- This is the gripping layer of a soft six-fingered egg gripper, and also what opens it: the fingers rest closed, and air in this part spreads them.
- Datum: top of the egg, on the vertical axis. The egg is widest, 44 mm, at 31 mm below it; its top is rounded to 17.5 mm radius.
- Above lies a stiffer sheet, bonded on. Its underside is 5 mm above the datum, level for 5 mm from the axis, then bends down 61.5° at 18 mm radius and on at 49 mm radius to about 90°. Its six fingers are 18.6 mm wide, narrowing to 11.1.
- Studs under the sheet, 0.8 mm long: 4.8 mm at the centre, with a 2 mm air hole through it; 1.8 mm on each finger, 44 mm along.
- Air: up to 28 kPa, from a 100 ml hand syringe.
- Motion: tips from 120° down to flat, and 30° up. Open width at most 120 mm.
- Each tip presses on the shell with up to 0.35 N.
- Yearly need: 50.

Soft contact and a large stretch both call for a soft rubber, so this is platinum silicone of Shore A 10. It is cast in the closed curl: poured into a bowl with 66 fins, degassed, and pressed by a smooth dome that forms the gripping face. The chambers stay open toward the sheet, which closes them.

The star spans 90 mm along its middle and is 5 mm thick. Its tips end about 3 mm above the egg's widest circle; longer ones would hold better but use up the open width. The shoulder stands off the shell, so that the tips press.

The gripping face is 1 mm thick and the bonding rim 1.5 mm, but only 1 mm beside the notches. Ribs are 0.6 to 0.7 mm under most of the shoulder, where most of the unbending happens, and up to 1.3 mm further out. A 5 mm well takes the central stud and the air. From it a 2 × 2 mm channel runs through each finger's ribs and takes the small stud. Notches of 0.7 mm radius keep the rubber from tearing between fingers.

CAD program (build123d, mm):

```python
"""Lower star. Platinum silicone, Shore A 10. Its gripping face is closed; its 66 chambers are open toward the limiter, and spread the fingers.
The limiter is the stiffer sheet bonded on above. z = 0 is the bench on which the egg stands, 55.3 mm below the brief's datum."""

import functools
import math
from build123d import *

EGG_R = 22
EGG_WAIST = 24                  # height of its widest circle
EGG_CAP_R = 17.5                # arc over the pointed end
EGG_FLANK_R = 41                # arc from there down to the waist
CAP_Z = EGG_WAIST + math.sqrt((EGG_FLANK_R - EGG_CAP_R) ** 2 - (EGG_FLANK_R - EGG_R) ** 2)
EGG_TOP = CAP_Z + EGG_CAP_R
LOWER_T = 5
LIMITER_T = 0.8
SOLE = 0
LOWER_BOND = SOLE + LOWER_T
UPPER_BOND = LOWER_BOND + LIMITER_T
APEX = EGG_TOP + UPPER_BOND     # top of the limiter
PALM = 5                        # from the centre to a finger's root
SHOULDER_R = 13
SHOULDER_TURN = math.radians(61.5)
FLANK_R = 44
FINGERS = 6
SECTOR = 360 / FINGERS
SPAN = 90
WIDEST = 20.5
FINGER_W = 18                   # up to there
TIP_W = 10.5
TIP_CENTRE = (SPAN - TIP_W) / 2
NOTCH_R = 0.7                   # between the fingers, so that they do not tear there
CHAMBERS = 11
PITCH = 4
RIBS = [PALM + k * PITCH for k in range(CHAMBERS + 1)]
LOWER_RIB = [0.6, 0.6, 0.6, 0.6, 0.7, 1, 1.3, 1.3, 1.2, 1, 1]      # thin under the shoulder, which has most to unbend
LOWER_ROOF = 1                  # the gripping face
RIM = 1.5                       # bonding rim round the lower chambers
SEPTUM = 1                      # wall between the chambers of neighbouring fingers
CHANNEL_W = 2                   # through the ribs at the bond face, on the finger's centre line
CHANNEL_H = 2
WELL_D = 5                      # at the centre, under the limiter's air hole
WELL_H = 3.5
SINK = 0.5                      # the cut for the chambers runs this far past the bond face, to open them
UPRIGHT = (Align.CENTER, Align.CENTER, Align.MIN)


def slope_at(length, layer):
    """A finger's slope at that length from the centre, measured in the layer that lies so far off the gripping face."""
    shoulder = SHOULDER_TURN * (SHOULDER_R + layer)
    bent = max(length - PALM, 0)
    return min(bent, shoulder) / (SHOULDER_R + layer) + max(bent - shoulder, 0) / (FLANK_R + layer)


def on_limiter(flat):
    """The length on the limiter that lies over that length of the lower star."""
    return flat + (UPPER_BOND - LOWER_T / 2) * slope_at(flat, LOWER_T / 2)


def spine(s, off=UPPER_BOND):
    """Radius, height and slope at the length s along a finger, in the layer that lies off the gripping face by off."""
    slope = slope_at(s, UPPER_BOND)
    turn = min(slope, SHOULDER_TURN)
    x = min(s, PALM) + (SHOULDER_R - FLANK_R) * math.sin(turn) + (FLANK_R + off) * math.sin(slope)
    z = EGG_TOP - SHOULDER_R + (SHOULDER_R - FLANK_R) * math.cos(turn) + (FLANK_R + off) * math.cos(slope)
    return x, z, slope


REACH = on_limiter(SPAN / 2)


def across(s, off=UPPER_BOND):
    """The plane square to finger 1 at s: x across the finger, y out of its back."""
    x, z, slope = spine(s, off)
    return Plane((x, 0, z), x_dir=(0, 1, 0), z_dir=(math.cos(slope), 0, -math.sin(slope)))


def on_face(s, off=UPPER_BOND, way=1):
    """The plane that touches a layer of finger 1 at s: x across the finger, z out of its back (way 1) or its sole (way -1)."""
    cut = across(s, off)
    return Plane(cut.origin, x_dir=cut.x_dir, z_dir=way * cut.y_dir)


def all_round(solid):
    """Finger 1's solid, once for each finger."""
    return [solid.rotate(Axis.Z, k * SECTOR, transform=True) for k in range(FINGERS)]


@functools.cache
def arch(off):
    """All that lies under finger 1's layer at off, down to the bench."""
    root, blend = (PALM, EGG_TOP + off), spine(PALM + SHOULDER_TURN * (SHOULDER_R + UPPER_BOND), off)[:2]
    with BuildPart() as part:
        with BuildSketch(Plane.XZ):
            with BuildLine():
                shoulder = RadiusArc(root, blend, SHOULDER_R + off)
                flank = JernArc(blend, shoulder % 1, FLANK_R + off, math.degrees(SHOULDER_TURN) - 90)
                Polyline(flank @ 1, ((flank @ 1).X, 0), (-PALM, 0), (-PALM, root[1]), root)
            make_face()
        extrude(amount=SPAN / 2, both=True)
    return part.part


@functools.cache
def sector(inset=0):
    """Finger 1's sixth of the star, less inset on both sides."""
    half = math.radians(SECTOR / 2)
    start, far = inset / math.sin(half), 2 * REACH
    with BuildPart() as wedge:
        with BuildSketch():
            Polygon((start, 0), (start + far, -far * math.tan(half)), (start + far, far * math.tan(half)), align=None)
        extrude(amount=2 * APEX)
    return wedge.part


def tongue(margin=0, spur=0):
    """Finger 1's outline, which stands square through its layers; margin widens it all round, and spur lengthens it."""
    rows = [(PALM, FINGER_W + 2 * margin), (WIDEST, FINGER_W + 2 * margin), (TIP_CENTRE + spur, TIP_W + 2 * margin)]
    steps, deep = 6, UPPER_BOND + 2 * LIMITER_T
    with BuildPart() as part:
        for (start, w0), (end, w1) in zip(rows, rows[1:]):
            for k in range(steps + 1):
                with BuildSketch(across(on_limiter(start + (end - start) * k / steps), UPPER_BOND / 2)):
                    Rectangle(w0 + (w1 - w0) * k / steps, deep)
            loft()
        with Locations(on_face(on_limiter(end), UPPER_BOND / 2)):
            Cylinder(w1 / 2, deep + LIMITER_T)
    return part.part


@functools.cache
def plain_star(low, high, margin=0, spur=0):
    """The solid star between two layers: a palm, six fingers and their notches."""
    with BuildPart() as finger:
        add(tongue(margin, spur))
        add(arch(high), mode=Mode.INTERSECT)
        add(arch(low), mode=Mode.SUBTRACT)
        add(sector(), mode=Mode.INTERSECT)
    with BuildPart() as star:
        with BuildSketch(Plane.XY.offset(EGG_TOP + low)):
            RegularPolygon(PALM, FINGERS, major_radius=False, rotation=SECTOR / 2)
        extrude(amount=high - low)
        add(all_round(finger.part))
        with PolarLocations(FINGER_W + 2 * margin + NOTCH_R / 2, FINGERS, start_angle=SECTOR / 2):
            Cylinder(NOTCH_R, APEX, align=UPRIGHT, mode=Mode.SUBTRACT)
    return star.part


def feed_channel(low, high):
    """Finger 1's channel between two layers, from its first chamber to its last."""
    with BuildPart() as channel:
        for rib in RIBS[:-1]:
            with BuildSketch(across(rib + PITCH / 2, low)):
                Rectangle(CHANNEL_W, high - low, align=(Align.CENTER, Align.MIN))
        loft(ruled=True)
    return channel.part


@functools.cache
def lower_air():
    """The hollows of the lower star: the well, and in each finger the chambers and the channel through their ribs."""
    floor = EGG_TOP + LOWER_BOND
    with BuildPart() as chambers:
        add(tongue(-RIM))
        add(arch(LOWER_BOND + SINK), mode=Mode.INTERSECT)
        add(arch(SOLE + LOWER_ROOF), mode=Mode.SUBTRACT)
        add(sector(SEPTUM / 2), mode=Mode.INTERSECT)
        for rib, thick in zip(RIBS, LOWER_RIB):
            with Locations(on_face(rib, LOWER_BOND)):
                Box(FINGER_W, thick, 2 * LOWER_T, mode=Mode.SUBTRACT)
        add(feed_channel(LOWER_BOND - CHANNEL_H, UPPER_BOND))
        with Locations((WELL_D / 3, 0, floor - CHANNEL_H)):
            Box(PITCH, CHANNEL_W, CHANNEL_H + LIMITER_T, align=(Align.MIN, Align.CENTER, Align.MIN))
    with BuildPart() as air:
        with Locations((0, 0, floor - WELL_H)):
            Cylinder(WELL_D / 2, WELL_H + LIMITER_T, align=UPRIGHT)
        add(all_round(chambers.part))
    return air.part


with BuildPart() as star:
    add(plain_star(SOLE, LOWER_BOND))
    add(lower_air(), mode=Mode.SUBTRACT)

result = star.part
```
